Each side of a robot's wrist holds a gear train in fluid grease, closed by a cast cover. This part seals that joint.
- Both faces are milled flat. Their outer edge runs taut round two circles: radius 67 mm at the datum, and radius 48 mm at 130 mm behind it.
- The cover's rim is 11 mm wide, all inside that edge.
- Ten M4 screws stand in the rim. Five lie 61.5 mm from the datum, at 0°, ±52° and ±104° from straight ahead. Two lie 76 mm behind it and 51 mm to either side. Three lie 42.5 mm from the rear circle's centre, at ±110° and 180°.
- The wrist works in any posture, among dust and spatter.
- Two per robot, 3,000 a year.

A rim only 11 mm wide, with screws along its middle, leaves no room for a cord groove beside them. A flat gasket uses the whole width and needs no groove in either casting.

It is 1 mm NBR, which stands the grease, cut on a steel-rule die. Outer edge and window follow the rim, so nothing hangs into the gears. Each 4.2 mm hole lies about 5.5 mm from both edges and keeps some 3.4 mm of rubber on either side.

The outline is symmetrical about its long axis. The same piece therefore fits the left and the right side of the wrist, whichever way up it is laid.

The part in FreeCAD (millimetres):

```python
"""Wrist gasket."""

import FreeCAD as App
import Part
from FreeCAD import Vector
import math

GASKET = 1


def polar(r, angle, about=(0, 0)):
    return about[0] + r * math.cos(math.radians(angle)), about[1] + r * math.sin(math.radians(angle))


def grid(us, vs):
    return [(u, v) for u in us for v in vs]


def inset(circles, by):
    return [(u, v, r - by) for u, v, r in circles]


FORK = [(0, 0, 67), (-130, 0, 48)]
WRIST_COVER_RIM = 11
WRIST_COVER_SCREWS = [*(polar(61.5, a) for a in (0, 52, -52, 104, -104)), *grid((-76,), (-51, 51)), *(polar(42.5, a, FORK[1]) for a in (110, 180, -110))]


def outline(circles):
    """The face inside a band drawn taut round two circles (u, v, radius), the second straight to the left of the first."""
    right, left = circles
    angle = math.degrees(math.acos((left[2] - right[2]) / (right[0] - left[0])))
    a, b, c = (Vector(*polar(right[2], t, right), 0) for t in (-angle, 0, angle))
    d, e, f = (Vector(*polar(left[2], t, left), 0) for t in (angle, 180, -angle))
    band = [
        Part.Arc(a, b, c).toShape(),
        Part.LineSegment(c, d).toShape(),
        Part.Arc(d, e, f).toShape(),
        Part.LineSegment(f, a).toShape(),
    ]
    return Part.Face(Part.Wire(band))


outer = FORK
window = inset(FORK, WRIST_COVER_RIM)
holes = [(4.2, WRIST_COVER_SCREWS)]
t = GASKET

sheet = outline(outer).extrude(Vector(0, 0, t))
sheet = sheet.cut(outline(window).extrude(Vector(0, 0, t)))
for d, points in holes:
    for x, y in points:
        sheet = sheet.cut(Part.makeCylinder(d / 2, t + 2, Vector(x, y, -1)))

result = sheet
Part.show(result)
```
